- Last length of a UAV's fuselage; it carries the rear roots of a V-tail whose panels rise 41° from an axis at z 121.
- x is aft of the wing's leading edge; distances "out" run along a panel from the axis; mm.
- Joint at x 610 to the boom: 64 wide, z 83 to 135, pins 2 x 8 at y ±27, z 99. The body tapers to 24 wide at x 732.
- Each panel slides on a 6 mm carbon joiner at x 618, which starts 12 out and is bonded in here.
- A 2.4 thick rib closes each stub at 39.4 out, with a 2 x 8 pin at x 625.
- A latch lever 15 wide, centred on x 633, reaches 14 inboard of the seam at 41.8 out, with its barb 4.2 under the skin.
- Load: 11 N on each panel, about 140 beyond the seam.
- Outdoors in sun, far behind the balance point, so every gram counts. 50 a year.

The hard point is the joiner. Each panel brings 11 N × 0.14 m = 1.5 N m into a body only 64 mm wide, and the two joiners do not meet in the middle.

A solid bridge across the front of the cone, from z 117 upward and back to x 622, carries the bending of one joiner over to the other. From there a solid socket follows each joiner out to the rib, with a 6.3 mm bore that leaves room for glue.

Elsewhere the skin is 0.9 mm of ASA, which is light and bears the sun. The cone is printed standing on its front joint, where the bridge is solid on the bed and the stubs narrow upward, with support under what overhangs. The rear end stays open. Each latch has a notch 5.2 mm deep, which clears its barb by 1 mm.

CAD program (CadQuery, mm):

```python
"""Tail cone."""

import math
import cadquery as cq

WALL = 0.9
SLIP = 0.3  # a bore over its carbon tube
GLUE = 0.1  # bond line
PIN_D, PIN_L, PIN_SUNK = 2, 8, 0.4  # carbon pins that line up glued pieces, and end under a rib's face
FAR = 400  # reaches past any section
NOSE_X, NOSE_Z = -274, 72
HULL_ROWS = [  # x, half width, top, bottom
    (-245, 38, 116, 44), (-193, 58, 142, 33), (-110, 69, 161, 25), (-18, 71, 168, 19), (105, 70, 167, 16),
    (297, 65, 157, 25), (482, 49, 144, 54), (610, 32, 135, 83), (700, 18, 129, 104), (733, 12, 127, 111)]
BACK_FULL, BELLY_FULL = 2.1, 2.5  # 2 is an ellipse, more is fuller
X0, X1 = 610, 732  # x of the joints at the segment's ends
FRAME_W = 4
FRAME_T = 1.5
FRAME_PIN_INSET, FRAME_PIN_ANGLES, FRAME_BOSS_D = 3.2, (-25, 205), 8
EDGE_T = 0.9  # trailing edges are two beads thick
TAIL_Z, TAIL_DIHEDRAL = 121, 41
TAIL_LE, TAIL_LE_SWEEP, TAIL_TE, TAIL_TE_SWEEP = 505, 21, 707, 9.5
TAIL_FOIL = (0.128, 0.115, 0.115, 0.105)  # symmetric, 9%
TAIL_ROOT = 41.8
TAIL_RIB = 2.4
TAIL_STUB_FLARE = [(TAIL_ROOT - TAIL_RIB, 0), (29, 2), (18.5, 8), (8, 14)]  # y, chord added at the leading edge
JOINER_X, JOINER_D, JOINER_START, JOINER_LENGTH = 618, 6, 12, 130  # glued in the fuselage, it runs 100 into the spar
STUB_PIN_X = 625
STUB_PIN_Z = -2
LATCH_INNER, LATCH_WIDTH = 14, 15
TAIL_LATCH_X = 633
LEVER_T = 3
LATCH_BARB = 1.1
LATCH_PLAY = 0.25
LATCH_END_PLAY = 1.1
BARB_DEEP = LEVER_T + LATCH_BARB + 1.1


def tan(degrees):
    return math.tan(math.radians(degrees))


def brick(x0, x1, y0, y1, z0, z1, plane="XY"):
    return (
        cq.Workplane(plane)
        .workplane(offset=z0)
        .moveTo(x0, y0)
        .rect(x1 - x0, y1 - y0, centered=False)
        .extrude(z1 - z0)
    )


def curve(point, t0, t1, steps):
    """A spline through point(t), with its true direction at both ends."""
    ts, dt = [t0 + (t1 - t0) * k / steps for k in range(steps + 1)], (t1 - t0) / steps * 1e-3
    ends = [(point(t0 + dt) - point(t0)) * 1e3, (point(t1) - point(t1 - dt)) * 1e3]
    return cq.Edge.makeSpline(
        [point(t) for t in ts], tangents=ends, parameters=list(range(steps + 1)), scale=False
    )


rows = [(NOSE_X, 0, NOSE_Z, NOSE_Z), *HULL_ROWS]
hull_lines = cq.Edge.makeSpline(
    [cq.Vector(*row[1:]) for row in rows], parameters=[math.sqrt(row[0] - NOSE_X) for row in rows]
)


def hull_at(x, inset=0.0):
    """Half width, top and bottom at x, of the surface that lies inset under the skin."""
    here, beyond = (
        hull_lines.positionAt(math.sqrt(at - NOSE_X), mode="parameter").toTuple() for at in (x, x + 0.01)
    )
    return [a - way * inset * math.hypot(1, (b - a) / 0.01) for a, b, way in zip(here, beyond, (1, 1, -1))]


def oval_point(x, half, top, bottom, angle, full):
    c, s = math.cos(math.radians(angle)), math.sin(math.radians(angle))
    r = (abs(c) ** full + abs(s) ** full) ** (-1 / full)
    return cq.Vector(x, half * r * c, (top + bottom) / 2 + (top - bottom) / 2 * r * s)


def oval(x, half, top, bottom):
    return cq.Wire.assembleEdges([
        curve(lambda a: oval_point(x, half, top, bottom, a, full), start, start + 180, 10)
        for start, full in ((0, BACK_FULL), (180, BELLY_FULL))
    ])


def hull(x0, x1, inset=0.0, sections=6):
    u0, u1 = math.sqrt(x0 - NOSE_X), math.sqrt(x1 - NOSE_X)
    xs = [NOSE_X + (u0 + (u1 - u0) * k / (sections - 1)) ** 2 for k in range(sections)]
    return cq.Workplane(obj=cq.Solid.makeLoft([oval(x, *hull_at(x, inset)) for x in xs]))


def ring_frame(x):
    """A frame with its face at x, growing aft."""
    opening = cq.Solid.makeLoft([oval(at, *hull_at(x, FRAME_W)) for at in (x - 1, x + FRAME_T + 1)], True)
    return brick(x, x + FRAME_T, -FAR, FAR, 0, FAR).cut(cq.Workplane(obj=opening))


def frame_pins(x):
    """Places of the frame's pins, as y and z."""
    points = [oval_point(x, *hull_at(x, FRAME_PIN_INSET), angle, BELLY_FULL) for angle in FRAME_PIN_ANGLES]
    return [(point.y, point.z) for point in points]


TAIL_PLACE = cq.Location((0, 0, TAIL_Z), (1, 0, 0), TAIL_DIHEDRAL)


def on_tails(shape):
    """A piece drawn in the flat tail's frame, set in place on the right and on the left."""
    right = cq.Workplane(obj=shape.val().moved(TAIL_PLACE))
    return cq.Workplane().add(right).add(right.mirror("XZ"))


def tail_at(y, flare=0):
    """Leading edge, chord and relative thickness at y."""
    lead = TAIL_LE + y * tan(TAIL_LE_SWEEP)
    chord = TAIL_TE + y * tan(TAIL_TE_SWEEP) - lead
    return lead - flare, chord + flare, chord / (chord + flare)


def skin_z(station, x, side):
    """Height of the upper (side 1) or lower (-1) skin at x."""
    lead, chord, thick = station
    f = min(max((x - lead) / chord, 0), 1)
    shape = sum(term * math.comb(3, k) * f**k * (1 - f) ** (3 - k) for k, term in enumerate(TAIL_FOIL))
    return side * (EDGE_T / 2 * f + chord * thick * math.sqrt(f) * (1 - f) * shape)


def foil(y, flare, wall=0.0, nose=4):
    """The section's outline or, with a wall, that of the room inside it, which leaves nose and trailing edge solid."""
    station = tail_at(y, flare)
    lead, chord, _ = station

    def point(t, side):
        x = lead + chord * t * t
        slope = (skin_z(station, x + 0.01, side) - skin_z(station, x, side)) / 0.01
        return cq.Vector(x, y, skin_z(station, x, side) - side * wall * math.hypot(1, slope))

    t0, t1 = (math.sqrt(nose / chord) if wall else 0), 1
    while wall and point(t1, 1).z - point(t1, -1).z < 0.6:
        t1 -= 0.001
    upper, lower = [curve(lambda t: point(t, side), t0, t1, 8) for side in (1, -1)]
    edges = [upper, cq.Edge.makeLine(upper.endPoint(), lower.endPoint()), lower]
    if wall:
        edges.append(cq.Edge.makeLine(lower.startPoint(), upper.startPoint()))
    return cq.Wire.assembleEdges(edges)


def tail_stub(wall=0.0):
    return cq.Workplane(obj=cq.Solid.makeLoft([foil(y, flare, wall) for y, flare in TAIL_STUB_FLARE]))


def latch_plane(x, y):
    """On the upper skin at the seam: X runs outward along the span, Z out of the skin."""
    station = tail_at(y)
    slope = (skin_z(station, x + 5, 1) - skin_z(station, x - 5, 1)) / 10
    return cq.Plane(origin=(x, y, skin_z(station, x, 1)), xDir=(0, 1, 0), normal=(-slope, 0, 1))


# Frame with a boss behind each of its pins
frame_bosses = (
    cq.Workplane("YZ", origin=(X0, 0, 0))
    .pushPoints(frame_pins(X0))
    .circle(FRAME_BOSS_D / 2)
    .extrude(PIN_L / 2 + 0.2)
)
frame_pin_holes = (
    cq.Workplane("YZ", origin=(X0 - PIN_L / 2 - PIN_SUNK, 0, 0))
    .pushPoints(frame_pins(X0))
    .circle(PIN_D / 2 + GLUE)
    .extrude(PIN_L + 2 * PIN_SUNK)
)
bridge = brick(X0 - 1, JOINER_X + 4, -FAR, FAR, TAIL_Z - 4, FAR)  # carries one joiner's bending across to the other

# Joiner sockets
socket = brick(X0 - 1, JOINER_X + 5, JOINER_START - 2.5, FAR, -10, 10)
joiner_bore = (
    cq.Workplane("ZX", origin=(JOINER_X, JOINER_START - 0.5, 0))
    .circle((JOINER_D + SLIP) / 2)
    .extrude(JOINER_LENGTH + 1)
)

# Stub rib pins, each in a block from skin to skin
pin_y = TAIL_ROOT - PIN_SUNK - PIN_L / 2
half, reach = PIN_D / 2 + 1.5, PIN_L / 2 + 1.5
pin_boss = brick(
    STUB_PIN_X - half, STUB_PIN_X + half, pin_y - reach, pin_y + reach, STUB_PIN_Z - 12, STUB_PIN_Z + 12
)
stub_pin_hole = (
    cq.Workplane("ZX", origin=(STUB_PIN_X, pin_y - PIN_L / 2 - PIN_SUNK, STUB_PIN_Z))
    .circle(PIN_D / 2 + GLUE)
    .extrude(PIN_L + 2 * PIN_SUNK)
)

# The way that the lever takes into the stub
latch_notch = brick(
    -LATCH_INNER - LATCH_END_PLAY, 1,
    -LATCH_WIDTH / 2 - LATCH_PLAY, LATCH_WIDTH / 2 + LATCH_PLAY,
    -BARB_DEEP, 3,
    latch_plane(TAIL_LATCH_X, TAIL_ROOT),
)

room = (
    hull(X0 - 0.5, X1 + 0.5, WALL)
    .union(on_tails(tail_stub(WALL)))
    .cut(ring_frame(X0))
    .cut(frame_bosses)
    .cut(bridge)
    .cut(on_tails(socket))
    .cut(on_tails(pin_boss))
)

length = brick(X0, X1, -FAR, FAR, -FAR, FAR)

result = (
    hull(X0, X1)
    .union(on_tails(tail_stub().intersect(length)))
    .cut(room)
    .cut(on_tails(joiner_bore))
    .cut(on_tails(latch_notch))
    .cut(frame_pin_holes)
    .cut(on_tails(stub_pin_hole))
)
```
